A 120 mm fan blows warm air up out of the truck's electronics bay through a flat hatch on the roof. Drips and dropped objects must not fall into it, yet the air has to get away.

Take the hatch's top face as z = 0 and the fan's axis as centre. The opening is 116 mm across and the fan's hub 54 mm. Four 4.2 mm thread-forming screws on a 105 mm square hold the fan from below; they come up through clearance holes in the fan and the hatch, stand 13 mm above it and should hold your part too. Their only thread is in your part, so the fan hangs from it.

The only loads are its own weight, that of the fan with its finger guard (330 g) and a careless hand. It works indoors at 5 to 40 °C, in plain sight. We need 40 a year.

Forty a year won't repay a mould, so the cowl is sintered in PA12 and painted. That also lets lid and legs be one piece.

The lid is 192 mm across, 38 mm beyond the opening all round, so a drip from its rim lands on the roof and not in the fan. It is 28 mm high with a 3 mm wall, and its top edge is rounded at 18 mm.

Four 11 mm legs stand over the fan's screws. Each has a 3.2 mm hole, 16 mm deep, in which the screw forms its thread, so one set of screws holds fan and cowl. The fan and its guard pull on these threads with 3.2 N, or 0.8 N a screw, which is little for 13 mm of thread.

The rim stands 8 mm above the hatch. This gives π × 192 × 8 = 4,800 mm² of outlet, against about 8,300 mm² through the fan. The low lid therefore costs some flow, and the bay's temperature has to be tested with it on.

CAD program (CadQuery, mm):

```python
"""Fan cowl. A low lid on four legs; the air leaves under its rim."""

import cadquery as cq

COWL_D = 192
COWL_H = 28
FAN_PITCH = 105


def rods(d, height):
    return (
        cq.Workplane("XY")
        .rarray(FAN_PITCH, FAN_PITCH, 2, 2)
        .circle(d / 2)
        .extrude(height)
    )


gap, wall, edge = 8, 3, 18
cowl = (
    cq.Workplane("XY", origin=(0, 0, gap))
    .circle(COWL_D / 2)
    .extrude(COWL_H - gap)
    .edges(">Z")
    .fillet(edge)
    .faces("<Z")
    .shell(-wall)
    .union(rods(11, COWL_H - wall / 2))
    .cut(rods(3.2, 16))
)

result = cowl
```
